- Base of a 6 kg mains video recorder: carries everything, closes sides and back. 100,000 a year.
- Datum: centre-line x, front face y, table z (mm).
- Tape deck: underside z 36.8; screws x/y -117/56, 117/56, -75/280, 120/312.
- Main board: underside z 14.6; screws -190/90, 97/90, -190/215, -45/215, 97/160, -158/321, -96/321, -30/321, 78/321; slotted 10 wide to clear the deck boss at -75/280.
- Power board: same height; 145/156, 193/156, 145/321, 193/321.
- Bottom plate: top z 8.6; screws ±205/280, 122/170, 0/62; nine 36 x 3 air slots centred on -150/190 and nine on 169/150. Feet: ±138/62, ±190/62.
- Cover: inside 428.8 wide, top z 106.4, rear y 334.4; side screws y 98 and 235, z 21.5.
- Front panel: hooks each side at z 38, 64, 90, barbs reaching x ±208.1, ±208.4 and ±208.7, catching at y 48.
- Rear sockets, x/z: 21-pin -63/36, -63/66; round -134 and -116 at 32, 47, 62, 78; aerial -180/32, -180/60; mains 169/28.
- Heat 30 W, no fan. Must resist flame.

Twenty-five screw points at three heights suit a moulding: each becomes a boss on one floor. Mains inside calls for flame-retardant ABS.

The tray opens upward, so floor, bosses and ribs all leave the tool in one direction. The floor is 2.2 mm. The walls start at 3.5 mm because 0.6° of draft on both faces thins them to 1.5 mm at the top; six ribs a side stiffen the lower part.

The deck bosses are 8 mm across at the foot and 26 mm tall. They are cored from below, which avoids a thick lump that would sink and cool slowly.

Above z 30 the front is cut away for the cassette. Lips 5 to 7 mm wide remain at the sides, and the panel's hooks catch behind them.

Socket openings and cover screw holes lie across the draw, so the mould needs slides at the rear and both sides. For cooling there are two 40 x 80 mm floor openings and 16 slots in the rear wall.

The model, in FreeCAD:

```python
"""Frame."""

from math import radians, tan

import FreeCAD as App
import Part
from FreeCAD import Vector

half_width, height, depth = 215, 107, 335
case_z = 8
wall, skin, draft = 2.2, 0.6, 0.6
cover_screw_y, cover_screw_z = (98, 235), 21.5
foot_x = 164
frame_y, frame_z, frame_wall, frame_lip = 45, case_z + skin, 3.5, 207.5
floor_z = frame_z + wall
foot_screws = [(s * foot_x + x, 62) for s in (-1, 1) for x in (-26, 26)]
bottom_screws = [(-205, 280), (205, 280), (122, 170), (0, 62)]
vents = [(-150, 190), (169, 150)]  # clear of all mains tracks
pilot = 2.4
board_pilot = 2.05
board_z = 14.6
main_screws = [(-190, 90), (97, 90), (-190, 215), (-45, 215), (97, 160), (-158, 321), (-96, 321), (-30, 321), (78, 321)]
power_screws = [(145, 156), (193, 156), (145, 321), (193, 321)]
scart_x, scart_z, phono_x, phono_z, tuner_x, aerial_z, inlet_at = -63, (36, 66), (-134, -116), (32, 47, 62, 78), -180, (32, 60), (169, 28)
sheet = 1.2
deck_z = 38
deck_under = deck_z - sheet
deck_posts = [(-117, 56), (117, 56), (-75, 280), (120, 312)]
lean = tan(radians(draft))


def joined(arcs):
    """Closed wire of arcs with straight lines between them."""
    edges = []
    for arc, following in zip(arcs, arcs[1:] + arcs[:1]):
        edges += [arc, Part.makeLine(arc.Vertexes[-1].Point, following.Vertexes[0].Point)]
    return Part.Wire(edges)


def rectangle(x, y, z, length, width, r=0):
    """Level rectangle centred on x, y, with corner radius r."""
    signs = [(1, 1), (-1, 1), (-1, -1), (1, -1)]
    corners = [Vector(x + sx * (length / 2 - r), y + sy * (width / 2 - r), z) for sx, sy in signs]
    if r == 0:
        return Part.makePolygon(corners + corners[:1])
    return joined([Part.makeCircle(r, c, Vector(0, 0, 1), 90 * i, 90 * i + 90) for i, c in enumerate(corners)])


def slot(x, y, z, length, d):
    """Level slot along x, length overall."""
    reach = (length - d) / 2
    return joined([
        Part.makeCircle(d / 2, Vector(x + reach, y, z), Vector(0, 0, 1), -90, 90),
        Part.makeCircle(d / 2, Vector(x - reach, y, z), Vector(0, 0, 1), 90, 270),
    ])


def block(x, y, z, length, width, h, taper, r=0):
    """Upright block that narrows by taper from its start at z."""
    grow = -h * tan(radians(taper))
    start = rectangle(x, y, z, length, width, r)
    end = rectangle(x, y, z + h, length + 2 * grow, width + 2 * grow, r + grow if r else 0)
    return Part.makeLoft([start, end], True, True)


def posts_at(places, d, start, end, taper):
    """Round bosses or holes, d across at their start."""
    length = abs(end - start)
    far = d / 2 - length * tan(radians(taper))
    way = Vector(0, 0, 1 if end > start else -1)
    return [Part.makeCone(d / 2, far, length, Vector(x, y, start), way) for x, y in places]


def rear_openings():
    """What the sockets and the cooling air need in the frame's rear wall."""
    # local x runs up, local y runs along the wall
    plane = App.Placement(Vector(0, back - 4, 0), App.Rotation(Vector(1, 1, 1), -120))
    round_sockets = [(z, x) for x in phono_x for z in phono_z] + [(z, tuner_x) for z in aerial_z]
    openings = [block(z, scart_x, 0, 19, 48, 4, -1, 1) for z in scart_z]
    openings += posts_at(round_sockets, 2 * 6.3, 0, 4, -1)
    openings.append(block(inlet_at[1], inlet_at[0], 0, 15, 23, 4, -1, 2))
    grow = 4 * tan(radians(1))
    for i in range(16):
        x = 120 + (i - 7.5) * 9
        ends = [slot(76, x, 0, 26, 3), slot(76, x, 4, 26 + 2 * grow, 3 + 2 * grow)]
        openings.append(Part.makeLoft(ends, True, True))
    openings = Part.makeCompound(openings)
    openings.Placement = plane
    return openings


side, back, top = half_width - skin + 0.1, depth - skin, height - skin
middle_y = (frame_y + back) / 2

outside = block(0, middle_y, frame_z, 2 * side, back - frame_y, top - frame_z, draft, 2)
inside = block(
    0, middle_y, floor_z, 2 * (side - frame_wall), back - frame_y - 2 * frame_wall, top - floor_z, -draft, 1
)
frame = outside.cut(inside)

lip = frame_lip + (top - 30) * lean
corners = [(-frame_lip, 30), (frame_lip, 30), (lip, top), (-lip, top), (-frame_lip, 30)]
front = Part.Face(Part.makePolygon([Vector(x, frame_y + 5, z) for x, z in corners]))
front = front.extrude(Vector(0, -6, 0))
lower = [e for e in front.Edges if e.BoundBox.ZMax < 30.1 and e.BoundBox.YLength > 5]
frame = frame.cut(front.makeFillet(3, lower))

ribs = [(s * 209.75, y) for s in (-1, 1) for y in (75, 130, 165, 200, 262, 305)]
frame = frame.fuse([block(x, y, floor_z, 5.5, 2.2, 72 - floor_z, draft) for x, y in ribs])

frame = frame.fuse([
    block(s * 209, y, floor_z, 8, 8, cover_screw_z + 4 - floor_z, 1)
    for s in (-1, 1) for y in cover_screw_y
])
frame = frame.cut([
    block(s * 209.25, y, frame_z, 4.5, 4, cover_screw_z - 3.6 - frame_z, 1)
    for s in (-1, 1) for y in cover_screw_y
])
frame = frame.cut([
    Part.makeCylinder(3.2 / 2, 2 * half_width, Vector(-half_width, y, cover_screw_z), Vector(1, 0, 0))
    for y in cover_screw_y
])

frame = frame.fuse(posts_at(deck_posts, 8, floor_z, deck_under, 1))
frame = frame.cut(posts_at(deck_posts, 4.4, frame_z, 21, 1))
frame = frame.cut(posts_at(deck_posts, pilot, deck_under, 22.5, draft))
frame = frame.fuse(posts_at(main_screws + power_screws, 6.6, floor_z, board_z, 1))
frame = frame.fuse(posts_at(foot_screws + bottom_screws, 6.6, floor_z, 18, 1))
frame = frame.cut(posts_at(foot_screws + bottom_screws, pilot, 18, frame_z, draft))
frame = frame.cut(posts_at(main_screws + power_screws, board_pilot, board_z, frame_z, draft))

frame = frame.cut([
    Part.Face(rectangle(x, y, frame_z, 40, 80, 5)).extrude(Vector(0, 0, wall)) for x, y in vents
])
frame = frame.cut(rear_openings())

result = frame.removeSplitter()
Part.show(result)
```
